This housing covers a servo motor's brake, carries the shaft's rear bearing and seats the encoder. Brake dust must not reach the encoder; outside it is IP55. Datum: front joint face and axis, 90° on top.

- Front: plate with a 53.97 mm spigot, 2 mm high, and M3 threads at radius 28.6, 30° + 90° steps. A film of liquid sealant seals the joint.
- Brake: 51 mm across, to 33 mm; behind 30.7 mm its middle is open, 32 mm wide, but for a 20 mm hub to 32 mm. Screw heads at radius 22.4, 45° + 120° steps, reach 36 mm.
- Bearing: 26 x 8 mm, front face at 33.15 mm; 62 N radial, 171 N rearward. Its retaining ring has M3 screws at radius 17, 60° + 120° steps.
- Encoder carrier: on a face at 41 mm, in a 49 mm bore; M2 screws at radius 19.5, 30° + 120° steps; 1.5 mm dowel at radius 22.8, 270°.
- Cover: 53 mm bore, metal stop at 42.5 mm, gasket face at 39.5 mm, M3 screws at radius 29.4, 59.5° + 90° steps.

The section is 60 mm square; M5 screws pass its corners on a 70 mm circle. 20,000 a year.

A cup with a thick rear wall, bosses and two registers suits die casting in A380 at 20,000 a year. The fits and joint faces are turned, from at least 0.3 mm of stock. The outside has 0.75° of draft and the brake's room 1.6°.

The rear wall is the dust barrier. It is closed but for the bearing, which is a sealed one, and its screw holes are filled. The bearing sits against a lip with a 22 mm bore. Its seat ends at 41.0 mm, so the bearing stands 0.15 mm proud and the retaining ring springs onto it. That ring takes the 171 N.

One rim serves two neighbours: 52.97 mm outside for the cover, 49 mm inside for the carrier. Its end at 42.5 mm is the cover's metal stop.

The four long bolts sink into counterbores 4.2 mm deep, so their heads lie below the gasket. To let the heads in, the counterbores also nick the rim's outside by 0.8 mm. A boss closes each counterbore off from the brake. The lobes are cored from inside with 5 mm slots, which avoids thick metal round the screws.

The model, in FreeCAD:

```python
"""Brake housing.

z = 0 is the front joint face, and z runs to the rear. Names that end in _AT are stations
from the motor's mounting face, which lies 93.5 in front of that joint face.
"""

import math
import FreeCAD as App
import Part
from FreeCAD import Vector

SLIP = 0.03  # off the diameter of a spigot
LEAD_IN = 0.3
STOCK = 0.5  # on cast faces that are machined
CLEAR = {2: 2.4, 3: 3.3}
SIDE = 60
FLUTE_WALL, FLUTE_R, LOBE_R = 19.5, 5.5, 2.5
HOUSING_AT = 93.5
HOUSING_END_AT = 133
LOBE_A, LOBE_B = 59.5, 30  # cover screws in lobes A, the four long bolts in lobes B
COVER_SCREW_R = 29.4
HOUSING_BOLT_R = 28.6
HEAD_BORE = 5.8
FRAME_BORE = 54
SPIGOT_BORE = 49
REAR_BORE, REGISTER_DEPTH = 53, 3
CORE_DRAFT = 3
CAST_R = 0.8
HOUSING_SLOT_W = 5
LOBE_SLOT_DRAFT = 1.3
HOUSING_L, HOUSING_DRAFT, CUP_DRAFT = HOUSING_END_AT - HOUSING_AT, 0.75, 1.6
FLOOR_AT, REAR_FACE_AT, REGISTER_END_AT = 130.5, 134.5, 136
HOUSING_HEAD_DEPTH, HEAD_BOSS_D, LOBE_END = 4.2, 8.6, 5.9
REAR_BEARING, BEARING_PROUD = (10, 26, 8), 0.15  # 6000; it stands proud of its wall, so that the retainer springs onto it
REAR_BEARING_AT = REAR_FACE_AT + BEARING_PROUD - REAR_BEARING[2]
REAR_BOSS_D, LIP_BORE, LIP_T = 30, 22, 1.5
RETAINER_R = 17
RETAINER_ANGLE = 60
POST_R = 19.5
POST_ANGLE = 30
DOWEL_HOLE = 1.6
DOWEL_L = 1.3
CARRIER_DOWEL = (22.8, 270)

Z = Vector(0, 0, 1)


def polar(radius, angle):
    return radius * math.cos(math.radians(angle)), radius * math.sin(math.radians(angle))


def lean(depth, draft):
    """How far a drafted wall moves over a depth."""
    return depth * math.tan(math.radians(draft))


def around(shape, count, angle):
    """Copies of a shape, evenly spaced about z from a first angle."""
    return [shape.rotated(Vector(), Z, angle + i * 360 / count) for i in range(count)]


def revolved(*points):
    """A closed outline of (radius, z), revolved about z."""
    corners = [Vector(r, 0, z) for r, z in points]
    return Part.Face(Part.makePolygon(corners + corners[:1])).revolve(Vector(), Z, 360)


def fluted_outline(z, inset=0):
    """The square section of the body, with a flute for a mounting screw in each corner."""
    side, wall = SIDE / 2 - inset, FLUTE_WALL - inset
    flute_r, lobe_r = FLUTE_R + inset, LOBE_R - inset
    far, near, flute = side - lobe_r, wall - lobe_r, wall + flute_r  # centres of the arcs
    lobe_mid, flute_mid = lobe_r * math.sqrt(0.5), flute - flute_r * math.sqrt(0.5)
    quarter = [
        (side, -near), (side, near),
        (far + lobe_mid, near + lobe_mid), (far, wall),
        (flute, wall), (flute_mid, flute_mid), (wall, flute),
        (wall, far), (near + lobe_mid, far + lobe_mid), (near, side),
    ]
    edges = []
    for i in range(4):
        turn = App.Rotation(Z, 90 * i)
        p = [turn.multVec(Vector(x, y, z)) for x, y in quarter]
        edges += [
            Part.LineSegment(p[0], p[1]).toShape(),
            Part.Arc(p[1], p[2], p[3]).toShape(),
            Part.LineSegment(p[3], p[4]).toShape(),
            Part.Arc(p[4], p[5], p[6]).toShape(),
            Part.LineSegment(p[6], p[7]).toShape(),
            Part.Arc(p[7], p[8], p[9]).toShape(),
        ]
    return Part.Wire(edges)


def slot_outline(z, width, radius, inset=0):
    """A slot along x that ends round a screw at the radius."""
    start, r = radius - 2 * width, width / 2 - inset
    return Part.Wire([
        Part.LineSegment(Vector(start, -r, z), Vector(radius, -r, z)).toShape(),
        Part.Arc(Vector(radius, -r, z), Vector(radius + r, 0, z), Vector(radius, r, z)).toShape(),
        Part.LineSegment(Vector(radius, r, z), Vector(start, r, z)).toShape(),
        Part.Arc(Vector(start, r, z), Vector(start - r, 0, z), Vector(start, -r, z)).toShape(),
    ])


def lobe_slots(z, depth, width, radius, angle):
    """Four slots from the round room out to the screws of one set of lobes."""
    slot = Part.makeLoft([slot_outline(z, width, radius),
                          slot_outline(z + depth, width, radius, lean(depth, LOBE_SLOT_DRAFT))], True, True)
    return around(slot, 4, angle)


def brake_housing_casting():
    back, mouth, seat = HOUSING_L + STOCK, FRAME_BORE / 2 - 0.3, REAR_BEARING[1] / 2 - 0.3
    floor, face, top = FLOOR_AT - HOUSING_AT, REAR_FACE_AT - HOUSING_AT + STOCK, REGISTER_END_AT - HOUSING_AT + STOCK
    lip, nose = REAR_BEARING_AT - HOUSING_AT + STOCK, REAR_BEARING_AT - HOUSING_AT - LIP_T
    casting = Part.makeLoft([fluted_outline(-STOCK), fluted_outline(back, lean(back + STOCK, HOUSING_DRAFT))], True, True)
    # Rear wall with the register for the cover
    casting = casting.fuse(revolved((0, back), (REAR_BORE / 2 + STOCK + 0.2, back), (REAR_BORE / 2 + STOCK, top), (SPIGOT_BORE / 2 - STOCK, top), (SPIGOT_BORE / 2 - STOCK - 0.2, face), (0, face))).removeSplitter()
    # Room for the brake, round the bearing boss
    room = revolved((0, -STOCK), (mouth, -STOCK), (mouth - lean(floor + STOCK, CUP_DRAFT), floor), (REAR_BOSS_D / 2 + lean(floor - nose, 5), floor), (REAR_BOSS_D / 2, nose), (0, nose))
    room = room.makeFillet(CAST_R, [e for e in room.Edges if isinstance(e.Curve, Part.Circle) and abs(e.CenterOfMass.z - floor) < 0.001])
    casting = casting.cut(room)
    # A boss shuts each bolt's counterbore off from the brake
    boss_l = LOBE_END - 1
    boss = Part.makeCone(HEAD_BOSS_D / 2 - lean(boss_l, CORE_DRAFT), HEAD_BOSS_D / 2, boss_l, Vector(HOUSING_BOLT_R, 0, HOUSING_L - LOBE_END))
    casting = casting.fuse(around(boss, 4, LOBE_B)).removeSplitter()
    # Cored bearing seat and lip
    casting = casting.cut(revolved((0, nose), (LIP_BORE / 2 - 0.6, nose), (LIP_BORE / 2 - 0.3, lip), (seat - lean(face - lip, 3.5), lip), (seat, face), (0, face)))
    for screws in ((COVER_SCREW_R, LOBE_A), (HOUSING_BOLT_R, LOBE_B)):
        casting = casting.cut(lobe_slots(-STOCK, back - LOBE_END, HOUSING_SLOT_W, *screws))
    return casting.removeSplitter()


bore, register, seat = FRAME_BORE / 2, (REAR_BORE - SLIP) / 2, REAR_BEARING[1] / 2
lip, face, top = REAR_BEARING_AT - HOUSING_AT, REAR_FACE_AT - HOUSING_AT, REGISTER_END_AT - HOUSING_AT
housing = brake_housing_casting()
# Front joint face and register
housing = housing.cut(revolved((SIDE, -1), (SIDE, 0), (bore + LEAD_IN, 0), (bore, LEAD_IN), (bore, REGISTER_DEPTH), (0, REGISTER_DEPTH), (0, -1)))
# Rear joint face, register, the encoder's seat, and the bearing seat with its lip
housing = housing.cut(revolved((SIDE, HOUSING_L), (register, HOUSING_L), (register, top - LEAD_IN), (register - LEAD_IN, top), (SPIGOT_BORE / 2 + LEAD_IN, top),
                               (SPIGOT_BORE / 2, top - LEAD_IN), (SPIGOT_BORE / 2, face), (seat + LEAD_IN, face), (seat, face - LEAD_IN), (seat, lip), (LIP_BORE / 2, lip),
                               (LIP_BORE / 2, 0), (0, 0), (0, top + 1), (SIDE, top + 1)))

hole_end = HOUSING_L - LOBE_END - 1
bolt_hole = Part.makeCylinder(CLEAR[3] / 2, HOUSING_L - hole_end, Vector(HOUSING_BOLT_R, 0, hole_end))
# The counterbore also clears the bolt's head through the edge of the register
head_seat = HOUSING_L - HOUSING_HEAD_DEPTH
head_bore = Part.makeCylinder(HEAD_BORE / 2, top + 1 - head_seat, Vector(HOUSING_BOLT_R, 0, head_seat))
cover_hole = Part.makeCylinder(3 / 2, HOUSING_L - hole_end, Vector(COVER_SCREW_R, 0, hole_end))
retainer_hole = Part.makeCylinder(3 / 2, top + 1, Vector(RETAINER_R, 0, 0))
post_hole = Part.makeCylinder(2 / 2, top + 1, Vector(POST_R, 0, 0))
dowel_hole = Part.makeCylinder(DOWEL_HOLE / 2, DOWEL_L + 0.5, Vector(*polar(*CARRIER_DOWEL), face - DOWEL_L - 0.5))

housing = housing.cut(around(bolt_hole.fuse(head_bore), 4, LOBE_B))
housing = housing.cut(around(cover_hole, 4, LOBE_A))
housing = housing.cut(around(retainer_hole, 3, RETAINER_ANGLE))
housing = housing.cut(around(post_hole, 3, POST_ANGLE))
housing = housing.cut(dowel_hole)

result = housing.removeSplitter()
Part.show(result)
```
